Upper end member of a mobile robot's welded aluminium frame; nose and tail should use the same part. Datum: mid-length and the section's centre.

- Three 25 mm square beams, at 0 and ±340 mm, and four 20 mm stringers, at ±64 and ±193 mm, butt against its inner face. Two 25 mm posts stand under it at ±130 mm.
- On top it holds lifting handles by M5 screws at ±90 and ±270 mm, 1.5 mm inward of centre, and deck panels by M4 screws at ±58 and ±302 mm, 4.5 mm outward. The handles lift 230 N.
- Belt pulley brackets stand against its outer face, with M5 threads at ±32 and ±45 mm, 2.5 mm above centre. The belt presses them inward with up to 620 N.
- At the nose, two M4 tensioning screws at ±21 mm, equally high, are turned from the inner side.
- 30 needed a year.

A 25 mm square 6061 tube matches the beams and welds to them. At 705 mm it reaches across the outer beams and covers their ends.

The bracket screws decide the wall. Their heads pass through 9 mm holes in the inner wall and bear on the outer wall, so they clamp the bracket without crushing the tube. A 3 mm wall gives the heads a firm seat. The belt itself presses the brackets against the tube, close to the middle beam, so it hardly bends the member.

The tension screws use the same pattern, 7.5 mm inside and 4.5 mm outside, which leaves a straight way for the key. Both tubes get these holes, so one drilling jig serves nose and tail.

No loose nut can be reached inside a closed tube. The top is therefore drilled and countersunk for rivet nuts, 7 mm for M5 and 6 mm for M4, which sit flush with its top face.

CAD program (CadQuery, mm):

```python
"""Cross tube."""

import cadquery as cq

DECK = 185
SKIN = 3
TUBE = 25
THICK_WALL = 3
FRAME_TOP = DECK - SKIN
UPPER_Z = FRAME_TOP - TUBE / 2
TRACK = 340  # y of the outer beams
BEAM_L = 784
CROSS_X = (BEAM_L + TUBE) / 2
QUADRANTS = [(1, 1), (-1, 1), (-1, -1), (1, -1)]
PANEL_SCREW_X, PANEL_SCREW_Y = 409, (58, 302)
HANDLE_X = 403
HANDLE_Y = 180
HANDLE_PITCH = 180
LONG_PULLEY_Z = 172
MOTOR_OFF = 25
LUG_T = 8
FOOT_HOLES = (7, 20)
CLEAR = {3: 3.4, 4: 4.5, 5: 5.5, 6: 6.6}
SINK = {3: 6, 4: 7.5, 5: 9, 6: 11}
RIVET_NUT, RIVET_HEAD = {4: (6, 9.2, 4.5), 5: (7, 10.4, 5.5)}, 0.5  # hole, length as set, thread; depth of the small head

HANDLE_HOLES = [(i * HANDLE_X, j * HANDLE_Y + s * HANDLE_PITCH / 2) for i, j in QUADRANTS for s in (-1, 1)]
PANEL_HOLES = [(i * PANEL_SCREW_X, j * y) for i, j in QUADRANTS for y in PANEL_SCREW_Y]
IN_WALL = THICK_WALL + 1

size = TUBE
wall = THICK_WALL
length = 2 * TRACK + TUBE

tube = (
    cq.Workplane("XZ")
    .rect(size, size)
    .rect(size - 2 * wall, size - 2 * wall)
    .extrude(length / 2, both=True)
)

# as it lies at the tail
for d, holes in ((5, HANDLE_HOLES), (4, PANEL_HOLES)):
    nut_hole = RIVET_NUT[d][0]
    tube = (
        tube.copyWorkplane(cq.Workplane("XY", origin=(0, 0, size / 2)))
        .pushPoints([(x + CROSS_X, y) for x, y in holes if x < 0])
        .cskHole(nut_hole, nut_hole + 2 * RIVET_HEAD, 90, depth=size / 2)
    )

# for the brackets' feet and, at the nose, the belt's tension screws
# The head passes through a tube's near wall. A bracket screw's head bears on the far one, so that it can't crush the tube;
# a tension screw's head stays clear of it.
for d, offsets in ((5, FOOT_HOLES), (4, (-LUG_T / 2,))):
    tube = (
        tube.copyWorkplane(cq.Workplane("YZ", origin=(size / 2, 0, 0)))
        .pushPoints([(s * (MOTOR_OFF + y), LONG_PULLEY_Z - UPPER_Z) for s in (-1, 1) for y in offsets])
        .cboreHole(CLEAR[d], SINK[d], IN_WALL)
    )

result = tube
```
